The chassis joins a pipette's removable head, motor and ejector inside the grip. Origin: drive axis, at the shoulder that stops the head; y back, z up, mm.

- Head: ring 15.6 across at z −7, widening downward 0.6° a side to z −36. Two opposite catches, radius 8.8, 4.6 wide, 5 high from z −23.5, must latch from any angle. A 15 mm washer bears on the shoulder; a 12.6 cup passes through.
- Motor: 20 across, seat z 46.5, pilot 7, M2 screws at x ±6.
- Spindle's key: 2 thick, to y 10.8, sweeping z 12.3 to 36.5.
- Ejector: 3.5 rod at y −21.5, in a spring 5.2 across that stands on the chassis at z 46.5; sleeve, bore 19.8, below z −13.5.
- Sensors 5.6 × 2.6: (0, −10.3) above the shoulder, (4.4, −18.6) below.
- Screws: housing 2.9 at (±8.7, −14), z −31; cover 2.2 at (±6.5, −16.6), z 64.

Load: 240 N up on the shoulder. Grip's inside at z 45: 27 wide, y −28.5 to 14. 6,000 yearly.

Everything here must stay in line with one axis, so one moulding carries it all. I use PPS with 40% glass for stiffness.

The socket tapers with the ring and leaves 0.08 mm of play. Four windows, 90° apart, take the two catches, and V-notches 8 mm deep in the mouth turn them toward the nearest windows.

Above the shoulder only the back half of a tube runs up to the motor's plate. The open front lets the upper sensor and the spindle's carrier in, and a 2.2 mm slot in the back holds the key. The plates at top and bottom also guide the ejector rod, 41 mm apart.

Two legs are held down by the housing's screws. They are 14 mm in front of the axis, so 240 N tips the chassis with 3,360 N mm. Noses beside the motor's plate, 76 mm above the feet, take that on the grip's walls with about 44 N. Two ears reach up to the cover's screws.

The part in CadQuery (millimetres):

```python
"""Chassis. The head's socket on two legs, a half tube with the key slot, the motor's plate, and two guides for the ejector rod.
The shoulder, z 0 in the brief, lies at z 148.5 here."""

from math import radians, sqrt, tan
import cadquery as cq

DRAFT = 0.6
PLAY = 0.2
FIT = 0.08
GLUE_GAP = 0.1
SLOPE = tan(radians(DRAFT))
PILOT = 1.75
STROKE = 16.5
BLOW_OUT = 2.5
MAGNET_Z = 163
CUP_D = 12.6
CHORD = 2.5
RING_TOP = 141.5
RING_D = 15.6
MOUTH_Z, LEDGE_Z, CROWN_H, WINDOWS = 112.5, 148.5, 8, 4  # the head's socket
LUG_Z = 125
LUG_H = 5
LUG_W = 4.6
ROD_Y = -21.5
ROD_D = 3.5
ROD_L = 92
FOOT_AT = [(-8.7, -14), (8.7, -14)]
FOOT_Z = 117.5
LEG_D = 6.4
SOCKET_Z, SOCKET_D, TUBE_D, PLATE_Z = 135, 22, 19.3, 192
MOTOR_Z = 195
MOTOR_D = 20
MOTOR_PILOT = 7
MOTOR_SCREW_X = 6
KEY_T = 2
HOME_Y = -10.3
EJECT_X = 4.4
EJECT_Y = -18.6
SENSOR_B, SENSOR_T, SENSOR_SINK = 5.6, 2.6, 0.7
EAR_X, EAR_Z, STEADY_Y = 6.5, 212.5, (-28.2, 13.4)
NOSE_Y = -18.2
APRON_T = 1.6


def slab(plane, outline, thickness):
    """An outline extruded evenly to both sides of its plane."""
    return cq.Workplane(plane).polyline(outline).close().extrude(thickness / 2, both=True)


def posts(places, d, start, end):
    """Round posts or holes, d across at start, that narrow toward end."""
    tip = d - 2 * SLOPE * abs(end - start)
    body = cq.Workplane("XY")
    for x, y in places:
        body = body.union(
            cq.Workplane("XY")
            .workplane(offset=start)
            .center(x, y)
            .circle(d / 2)
            .workplane(offset=end - start)
            .circle(tip / 2)
            .loft()
        )
    return body


def blocks(places, size, start, end, taper=DRAFT, plane="XY"):
    """Rectangular ribs or pockets, of that size at start, that narrow toward end."""
    shrink = 2 * tan(radians(taper)) * abs(end - start)
    body = cq.Workplane(plane)
    for x, y in places:
        body = body.union(
            cq.Workplane(plane)
            .workplane(offset=start)
            .center(x, y)
            .rect(*size)
            .workplane(offset=end - start)
            .rect(size[0] - shrink, size[1] - shrink)
            .loft()
        )
    return body


def level(z):
    return cq.Workplane("XY", origin=(0, 0, z))


def pair(x, y=0):
    return [(-x, y), (x, y)]


def mirrored(half):
    return [*half, *[(-x, y) for x, y in reversed(half)]]


MIDDLE = [(0, 0)]


def flared(d, z):
    """The radius at z of one of the coupling's matching tapers, which is d across at the ring's top."""
    return d / 2 + SLOPE * (RING_TOP - z)


def socket_room():
    """The socket's bore up to its shoulder. V-notches in its mouth steer the catches toward the windows."""
    mouth = flared(RING_D + FIT, MOUTH_Z)
    notch = mirrored([(mouth / sqrt(2) - 0.1, MOUTH_Z), (0.2, MOUTH_Z + CROWN_H)])
    return (
        slab("XZ", notch, TUBE_D + 1)
        .union(slab("YZ", notch, TUBE_D + 1))
        .union(posts(MIDDLE, 2 * mouth, MOUTH_Z, LEDGE_Z))
        .union(posts(MIDDLE, CUP_D + 0.5, LEDGE_Z, LEDGE_Z + CHORD))
    )


radius, apron = SOCKET_D / 2, NOSE_Y + APRON_T
chassis = blocks([(0, z + CHORD / 2) for z in (LEDGE_Z, PLATE_Z)], (SOCKET_D + 2, CHORD), 0, 30, plane="XZ")
chassis = chassis.intersect(
    slab("XY", mirrored([(3, ROD_Y - 3.5), (9.8, -17), (radius, 0)]), ROD_L).translate((0, 0, MAGNET_Z))
)
chassis = (
    chassis.union(level(SOCKET_Z).circle(radius).extrude(LEDGE_Z + 2 - SOCKET_Z))
    .union(posts(MIDDLE, TUBE_D, SOCKET_Z, MOUTH_Z))
    .union(
        level(LEDGE_Z)
        .moveTo(radius, 0)
        .threePointArc((0, radius), (-radius, 0))
        .close()
        .extrude(PLATE_Z + CHORD - LEDGE_Z)
    )
    .union(level(MOTOR_Z - 1).circle(MOTOR_D / 2).extrude(1))
    .union(level(MOTOR_Z - 1).center(0, ROD_Y).circle(3).extrude(1))
)
for y in STEADY_Y:  # noses that steady it in the grip
    chassis = chassis.union(blocks([(0, PLATE_Z + 1.2)], (4, 1.8), -0.75 * y, -y, plane="XZ"))
for x, y in FOOT_AT:  # legs
    chassis = (
        chassis.union(posts([(x, y)], LEG_D, SOCKET_Z + PLAY, FOOT_Z))
        .union(
            blocks([(x, (SOCKET_Z + LEDGE_Z + 1) / 2)], (4.4, LEDGE_Z - SOCKET_Z + 1), 0.5, 3 - y, plane="XZ")
        )
        .cut(blocks([(x, LEDGE_Z - 5.5)], (1.6, 10), 3.1 - y, 7, plane="XZ"))
    )
chassis = (
    chassis.union(blocks(pair(EAR_X, apron + 2.5), (5, 5.4), PLATE_Z + 1, EAR_Z + 2.5))  # ears for the top cover
    .cut(
        cq.Workplane("XZ")
        .workplane(offset=-apron - 6)
        .pushPoints(pair(EAR_X, EAR_Z))
        .circle((PILOT + 0.1) / 2)
        .extrude(6)
    )
    .cut(socket_room())
    .cut(level(LEDGE_Z + CHORD).circle((CUP_D + 4) / 2).extrude(PLATE_Z - LEDGE_Z - CHORD))
    .cut(
        level(LUG_Z)
        .polarArray((7 + radius) / 2, 0, 360, WINDOWS)
        .rect(radius - 7, LUG_W)
        .extrude(LUG_H)
    )
)
for x, y, z in ((0, HOME_Y, LEDGE_Z + CHORD), (EJECT_X, EJECT_Y, LEDGE_Z)):  # channels that place the sensors
    chassis = chassis.cut(
        blocks([(x, z)], (SENSOR_B + GLUE_GAP, 2 * SENSOR_SINK), -y - SENSOR_T / 2, 30, -DRAFT, "XZ")
    )
chassis = (
    chassis.cut(
        level(MAGNET_Z - BLOW_OUT - 0.5)
        .center(0, radius - 1)
        .rect(KEY_T + PLAY, 5)
        .extrude(STROKE + 7 + BLOW_OUT + 0.5)
    )
    .cut(level(PLATE_Z).circle((MOTOR_PILOT + 0.1) / 2).extrude(MOTOR_Z - PLATE_Z))
    .cut(level(PLATE_Z).pushPoints(pair(MOTOR_SCREW_X)).circle(1.1).extrude(MOTOR_Z - PLATE_Z))
    .cut(level(LEDGE_Z).center(0, ROD_Y).circle((ROD_D + PLAY) / 2).extrude(MOTOR_Z - LEDGE_Z))
    .cut(posts(FOOT_AT, 2.4, FOOT_Z, FOOT_Z + 14))
)

result = chassis
```
